The hollow base of a floor-mounted robot is open below for cable work and must then be closed against dust and splashes (IP54). The closure sits in a machined recess 568 mm across, whose seat lies 15 mm above the floor, with sixteen M6 threads on a 544 mm circle, the first at 11.25°, and a flat rubber ring gasket that is 1.7 mm thick when squeezed. It bears only its own weight and must come off for repairs while the robot, about 1.1 t, stands bolted to an open frame; 800 are needed a year.

Height decides this piece. Of the 15 mm under the seat, the gasket takes 1.7 and the screw heads 6. A flat 3 mm sheet leaves the heads 4.3 mm above the floor, so an uneven floor does not touch them.

The sheet also has to press the gasket between screws. Sixteen of them on the 544 mm circle stand 106 mm apart, and 3 mm steel stays flat enough over that distance for soft rubber.

The disc is 566 mm across, 1 mm smaller all round than its recess, with 6.6 mm holes to allow for the position of the threads. It weighs about 5.9 kg, so one person can hold it up while starting the screws. Nobody reaches under the robot while it hangs from a crane: it is first set down on the frame and bolted to it.

Laser cutting gives outline and holes in one operation. A blanking tool of this size would not pay at 800 a year. Paint protects the sheet from damp floors.

The part in OpenSCAD (millimetres):

```openscad
// Bottom cover. Its upper face, which lies on the gasket, is z = 0; z points down to the floor.

$fn = 96;

SHEET = 3;
CLEAR = 6.6; // M6

// the cover under the hollow base
BOTTOM_D = 566;
BOTTOM_CIRCLE = 544;
BOTTOM_SCREWS = 16;

// Puts children on a bolt circle about z.
module ring(circle, count, first = 0) {
    for (k = [0 : count - 1])
        rotate(first + 360 * k / count)
            translate([circle / 2, 0])
                children();
}

module plate() {
    linear_extrude(SHEET)
        difference() {
            circle(d = BOTTOM_D, $fn = 360);
            ring(BOTTOM_CIRCLE, BOTTOM_SCREWS, 180 / BOTTOM_SCREWS)
                circle(d = CLEAR);
        }
}

plate();
```
